At the front of a laser cutter's bed a fume duct crosses from wall to wall. Just ahead of it sit valves, wiring and an oil pump, and the cut above throws slag and sparks at them. A shield is wanted on top of the duct.

Positions from the duct's upper rear edge, x forward, z up, y from the machine's middle:
- The duct reaches from x = 0 to 150 and is of 6 mm steel. Its corners are rounded at 12 mm, so its top is flat from x = 12 to 138.
- The pump begins at x = 158 and is 68 high.
- Sheets being cut reach forward to x = 120, the nozzle to x = 140.
- A pallet passes overhead with its underside at z = 125.
- Side screens stand at y = ±817.
- Slag should also be kept off the duct's rear edge.
- It stays in the machine for life. 120 a year.

Falling slag wants a slope, and the duct wants a flat seat, so one bend gives both. The part is 3 mm mild steel sheet, laser-cut, bent once and welded to the duct.

The flat runs from x = -50 to 40: between the duct's rounded corner and the bend 26 mm lie on the duct to weld on, and 50 mm stand beyond the duct's edge as an eave. From there the sheet rises at 36° to x = 190, z = 110. It passes 18 mm over the pump's near edge, and its top stays 12 mm under the pallet. At 1630 mm wide it leaves 2 mm to each screen.

The slope sends slag back, away from the valves. The flat part will hold some of it and has to be raked. Sparks thrown forward over the upper edge are not stopped, so the pump still needs a cover of its own.

The part in build123d (millimetres):

```python
"""Spark shield, drawn in its place in the machine: the duct's upper rear edge lies at x = -480, z = 380."""

from build123d import *

T = 2  # thickness that bent() takes if none is given; not this part's
FRONT_X = -280
DUCT_X = (-480, -330)
DUCT_Z = (80, 380)
SHIELD_T = 3  # the shield's sheet, and the inside radius of its bend
X, Y, Z = Vector(1, 0, 0), Vector(0, 1, 0), Vector(0, 0, 1)
ADD = Mode.ADD


def about(middle, size):
    return (middle - size / 2, middle + size / 2)


def plane_at(axis, at):
    """The sketch plane across an axis; its coordinates are (y, z), (x, z) or (x, y)."""
    return Plane.YZ.offset(at) if axis == X else Plane.XZ.offset(-at) if axis == Y else Plane.XY.offset(at)


def prism(axis, points, span, mode=ADD):
    """An outline extruded along an axis; a third number rounds that corner."""
    turn = sum(a[0] * b[1] - a[1] * b[0] for a, b in zip(points, [*points[1:], points[0]]))
    with BuildSketch(plane_at(axis, span[0])) as outline:
        Polygon(*[p[:2] for p in (points if turn > 0 else points[::-1])], align=None)
        for u, v, radius in (p for p in points if len(p) == 3):
            fillet(outline.vertices().sort_by_distance((u, v, 0))[0], radius)
    extrude(outline.sketch, amount=span[1] - span[0], dir=axis, mode=mode)


def bent(axis, points, span, t=T):
    """A strip with parallel bends: points run along one face, and the metal lies to their left. A third number is that bend's inside radius."""
    path = [Vector(*p[:2]) for p in points]
    ways = [(b - a).normalized() for a, b in zip(path, path[1:])]
    lefts = [Z.cross(way) for way in ways]
    face, back = [tuple(path[0])[:2]], [tuple(path[0] + lefts[0] * t)[:2]]
    for k in range(1, len(path) - 1):
        radius = points[k][2] if len(points[k]) == 3 else t
        outside = ways[k - 1].cross(ways[k]).Z > 0
        corner = path[k] + (lefts[k - 1] + lefts[k]) * (t / (1 + lefts[k - 1].dot(lefts[k])))
        face.append((path[k].X, path[k].Y, radius + t * outside))
        back.append((corner.X, corner.Y, radius + t * (not outside)))
    prism(axis, [*face, tuple(path[-1])[:2], tuple(path[-1] + lefts[-1] * t)[:2], *back[::-1]], span)


with BuildPart() as shield:
    bent(Y, [(DUCT_X[0] - 50, DUCT_Z[1]), (DUCT_X[0] + 40, DUCT_Z[1]), (FRONT_X - 10, 490)], about(0, 1630), SHIELD_T)

result = shield.part
```
